Standing between a 480 °C aluminium platen and a water-cooled hub, this part carries a wafer heater and keeps room air inside it from the vacuum outside. From its seat in the platen (z = 0, a recess 68 mm across and 4 deep) it reaches z = 257 in a 52 mm H8 bore with a 6 mm key at +Y; the hub may receive 300 W. A 6.5 mm thick split collar of 48 mm bore grips it at z = 180 and takes 215 N along the axis. At z = 230 it seals to the hub and offers a face for a 41.7 mm terminal block, two M4 screws at (−10.5, 11.5) and (10.5, −11.5) and an M4 earth pin at (−10.5, −11.5). Tubes of 8 mm pass through at (0, 0), (0, ±12) and (±11, 0), the first three entering blind from below. We need 200 a year.

Heat sets the wall. With a 44 mm bore in a 51.7 mm tube, 579 mm² of section leads about 190 W; 8 mm of wall would lead over 350 W. 6061 welds to the platen, and I turn it from bar with its 67.9 mm flange.

The cooled end is 51.9 mm and centres the stem; the rest is thinner, as it grows more. The seal groove has a 46.7 mm root, which squeezes a 3.5 mm O-ring by 24%. The collar's groove leaves 2.0 mm of wall, where 215 N makes only 0.7 MPa.

A web 26 mm thick, with its top at z = 230, steadies the tubes in 8.6 mm holes. Cones of 10.6 mm underneath lead them in. Its M4 threads are 10 mm deep. The key slot is 6.05 mm wide and 18 long.

The model, in CadQuery:

```python
"""Stem. The solid starts at its seat, z = 0; the heights in the constants count from the platen's wafer face, 48 mm below."""

import cadquery as cq

PLATEN_H = 52
EDGE = 0.5
CHUCK_RADII = range(12, 53, 5)
PURGE_AT = (0, 0)
VACUUM_AT = (0, -CHUCK_RADII[0])
LEAD_X = 11
HUB_D = 52  # H8 bore of the chamber's water-cooled lift hub
PILOT_PLAY, HOT_PLAY = 0.1, 0.3  # the cooled end centres the stem; on the vacuum side it grows by 0.15
PILOT_D, STEM_D, STEM_TOP, STEM_LEAD = HUB_D - PILOT_PLAY, HUB_D - HOT_PLAY, 305, (0.6, 1.5)
KEY_W, KEY_L = 6.05, 18  # takes the hub's 6 mm key before any contact meets
WELD_PLAY = 0.1  # on the flange's diameter
FLANGE_D, FLARE, BEAD = 68, 4.5, 1
STEM_Z, STEM_BORE, MOUTH_D, WEB_Z, WEB_TOP = 48, 44, 42, 252, 278  # the thin wall leads little heat to the hub
PASS_D, PASS_CONE = 8.6, 10.6  # cones lead tubes and rods into the web
SEAL_Z, SEAL_ROOT, SEAL_W = 278, 46.7, 4.7  # groove after ISO 3601-2, 24 % of squeeze in the hub
COLLAR_Z = 228
COLLAR_BORE, COLLAR_GROOVE = 48, 6.6  # the halves clamp the floor of a groove
EARTH_AT = (-10.5, -11.5)
BOLTS = [(EARTH_AT[0], -EARTH_AT[1]), (-EARTH_AT[0], EARTH_AT[1])]
BOLT_D = 4
BOLT_PITCH = 0.7
WEB_TAPPED, WEB_DRILLED = 10, 13  # for the block's screws and the earth pin
PROBE_AT = (0, 12)
LEADS = [(-LEAD_X, 0), (LEAD_X, 0)]
PORTS = [PURGE_AT, VACUUM_AT]
PASSES, TAPPED = [*PORTS, PROBE_AT, *LEADS], [EARTH_AT, *BOLTS]

r, pilot, rim = STEM_D / 2, PILOT_D / 2, (FLANGE_D - WELD_PLAY) / 2
back, under, web, seal, top = [z - STEM_Z for z in (PLATEN_H + BEAD, WEB_Z, WEB_TOP, SEAL_Z, STEM_TOP)]

stem = (
    cq.Workplane("XZ")
    .polyline([
        (0, under), (STEM_BORE / 2, under), (STEM_BORE / 2, 0), (rim, 0), (rim, back), (r + FLARE, back), (r, back + FLARE),
        (r, seal), (pilot, seal), (pilot, top - STEM_LEAD[1]), (pilot - STEM_LEAD[0], top),
        (MOUTH_D / 2 + EDGE, top), (MOUTH_D / 2, top - EDGE), (MOUTH_D / 2, web), (0, web),
    ])
    .close()
    .revolve(360, (0, 0), (0, 1))
    .edges(cq.selectors.RadiusNthSelector(-1))
    .edges(">Z")
    .fillet(BEAD)
)
for z, root, width in ((SEAL_Z, SEAL_ROOT, SEAL_W), (COLLAR_Z, COLLAR_BORE, COLLAR_GROOVE)):
    groove = (
        cq.Workplane("XZ")
        .moveTo(r, z - STEM_Z)
        .rect(STEM_D - root, width)
        .revolve(360, (0, 0), (0, 1))
    )
    stem = stem.cut(groove)

# The web steadies tubes and conductors, and is tapped for terminal block and earth pin.
web_below = cq.Plane(origin=(0, 0, under), xDir=(1, 0, 0), normal=(0, 0, -1))
stem = (
    stem.copyWorkplane(cq.Workplane(web_below))
    .pushPoints([(x, -y) for x, y in PASSES])
    .cskHole(PASS_D, PASS_CONE, 90)
)
stem = (
    stem.copyWorkplane(cq.Workplane("XY", origin=(0, 0, web)))
    .pushPoints(TAPPED)
    .cboreHole(BOLT_D - BOLT_PITCH, BOLT_D, WEB_TAPPED, WEB_DRILLED)
)
keyway = (
    cq.Workplane("XY", origin=(0, pilot, top - KEY_L))
    .box(KEY_W, pilot, KEY_L, centered=(True, True, False))
)
stem = stem.cut(keyway)

result = stem
```
